We hang boxes, an air filter, cable cleats and sheet panels on steel columns of 220 mm square tube with 20 mm corner radii, and I want one common fixing piece for all of them. It joins permanently to the column's flat face. Its middle may sit up to 200 mm to the side of the column's centre line.

From the middle of the piece, x sideways and y up, it must offer M6 threads as follows:
- terminal box and panels: x = ±134, y = 0
- air filter: x = ±40, y = 0
- cleat: x = −40 and +134, y = 0
- earth lug, 12 mm across: x = −134, y = −32

Screws reach up to 9 mm into the piece and must not touch the column. Allow 10 kg, plus the tug of a plug being pulled. It is indoors, in weld dust. We need 90 a year.

Five kinds of fitting share one hole pattern, so one plain bar with five M6 threads serves them all. It is S235 flat bar, sawn to 300 mm, tapped and welded to the column. No face needs machining.

The 10 mm thickness follows from the screws: they reach up to 9 mm in, so they stop at least 1 mm short of the column. The 300 mm length leaves 16 mm beyond the outer threads. The 100 mm height leaves 12 mm of steel below the earth lug's eye.

At the largest sideways offset, 200 mm, the bar still overlaps the column by 60 mm, 40 mm of it on the flat, enough for welds along its top and bottom edges under 10 kg. Threads that a given fitting doesn't use stay empty. That costs less than keeping several kinds of bar.

The part in FreeCAD (millimetres):

```python
"""Mount bar."""

import FreeCAD as App
import Part
from FreeCAD import Vector

WEB = 10


def grid(xs, ys):
    return [(x, y) for x in xs for y in ys]


REGULATOR_HOLES = grid((-40, 40), [0])
BOX = (240, 160, 90)
EAR = 14
BOX_BOLTS = grid((-BOX[0] / 2 - EAR, BOX[0] / 2 + EAR), [0])
BOX_EARTH = (-BOX[0] / 2 - EAR, -32)
MOUNT_BAR = (300, 100, WEB)


def boss(d, z0, z1, points):
    """Cylinders from z0 to z1 at the points of a plane."""
    return [Part.makeCylinder(d / 2, z1 - z0, Vector(x, y, z0)) for x, y in points]


size = MOUNT_BAR
drilled = [(6, [*BOX_BOLTS, *REGULATOR_HOLES, BOX_EARTH])]

p = Part.makeBox(size[0], size[1], size[2], Vector(-size[0] / 2, -size[1] / 2, 0))
for d, points in drilled:
    p = p.cut(boss(d, -1, 70, points))

result = p
Part.show(result)
```
